Something has to hold a drive sprocket on its shaft, and that is this part's whole job. The robot has two, so 200 a year.

Take the sprocket's outer hub face as zero. The hub is aluminium, with a hexagon hole 15 across flats. The shaft fills that hole and ends 0.3 below the face, with an M8 thread in its centre. The face lies in a round recess of 32 mm diameter. The sprocket must be pressed inward against the shaft's shoulder with 11 kN at assembly, and the part must not bottom on the shaft.

It sits in mud and water, and comes off with a hand key whenever a track is changed.

The clamp force must pass from one M8 screw to the aluminium round the hexagon. The hexagon measures 17.3 across its corners, so a 27 mm disc overlaps it by about 4.5 mm there and still fits the recess with 2.5 mm to spare all round.

After the edge chamfer some 350 mm² of face bears on the hub. 11 kN over that is 31 MPa, which the aluminium carries without creeping.

I choose a countersunk screw because its cone centres the disc, which has no other guide. The countersink is 17.9 mm wide and about 4.5 deep, so 5 mm of thickness takes the head flush.

The disc is turned from 303 stainless, which machines freely and needs no coating that the screw head would scrape off. Its clamping side is faced flat.

The part in CadQuery (millimetres):

```python
"""Hub disc."""

import cadquery as cq

CLEAR = {3: 3.4, 4: 4.5, 5: 5.5, 6: 6.6, 8: 9}  # ISO 273 medium holes
EDGE_BREAK = 0.3
HUB_DISC_D, HUB_DISC_T = 27, 5
HUB_SCREW = 8
HUB_HEAD_D = 17.92

disc = (
    cq.Workplane("XY")
    .circle(HUB_DISC_D / 2)
    .extrude(HUB_DISC_T)
    .edges("%CIRCLE")
    .chamfer(EDGE_BREAK)
    .faces(">Z")
    .workplane(origin=(0, 0, HUB_DISC_T))
    .cskHole(CLEAR[HUB_SCREW], HUB_HEAD_D, 90)
)

result = disc
```
